Mounting for the air valve in a spin coater's electrics bay, 150 a year.

Datum: the point midway between two 4.5 holes, 22 apart on a level line, in a sheet-metal rail. The mounting lies against the rail's front; M4 screws come through from the rear, where alone a screwdriver reaches. The valve, 70 g, sits on the mounting's front face. Its M3 threads are at (0, -42) and (15, -78), x to the right and y up, and its screws too go in from the rear. A cable-tie base needs an M3 screw at (0, -27). A motor plate closes the space 22 above the datum.

Hoses are pushed up into the valve by hand with about 20 N, 9 in front of the mounting. Service would like some spare 3 mm holes for other valves; their pattern is free. Dry air, room temperature.

A flat strip does the job: 304 sheet, 1.5 thick, laser-cut with all its holes in one pass. It needs no fold and no paint.

It is 42 wide and 95 high. The top edge lies 9 above the rail's screws, well below the motor plate, and the bottom edge 8 below the valve's lower screw. Corners have a radius of 4.

The rail's screws come from the rear, so the threads must be on the front, where no spanner reaches. Two 5.4 holes take M4 clinch nuts. The valve and the tie base get plain 3.4 holes.

Pushing in a hose bends the strip with 20 × 9.75 = 195 N mm. Across the two nut holes 31 of width remain, which gives about 17 MPa. That is small for this steel.

Twelve further holes of 3 are there for other valves.

The model, in CadQuery:

```python
"""Valve plate. The origin is the middle of its bottom edge, on the rear face, 86 below the datum; z runs up, and the front faces -Y."""

import cadquery as cq

CLEAR = {3: 3.4, 4: 4.5, 5: 5.5}
CLINCH_HOLE = {3: 4.2, 4: 5.4}

SHEET = 1.5
RAIL_SCREW_Z = 254
VALVE_Z = 168
VALVE_PLATE_W = 42
VALVE_PLATE_SCREWS, VALVE_SCREWS, TIE_MOUNT_UP = (-11, 11), [(0, 44), (15, 8)], 59
VALVE_SPARES = [(-16, 52), (-16, 26), (0, 21), (0, 5), *[(side * x, z) for x, z in ((5.5, 31), (8, 26), (5.5, 21), (9, 14)) for side in (-1, 1)]]  # holes for further valves


def drill(places, d, depth):
    return cq.Workplane("XZ").pushPoints(places).circle(d / 2).extrude(depth)


screws = RAIL_SCREW_Z - VALVE_Z
p = (
    cq.Workplane("XZ")
    .moveTo(0, (screws + 9) / 2)
    .rect(VALVE_PLATE_W, screws + 9)
    .extrude(SHEET)
    .edges("|Y")
    .fillet(4)
)
for places, d in ((VALVE_SPARES, 3), ([*VALVE_SCREWS, (0, TIE_MOUNT_UP)], CLEAR[3]), ([(x, screws) for x in VALVE_PLATE_SCREWS], CLINCH_HOLE[4])):
    p = p.cut(drill(places, d, SHEET))

result = p
```
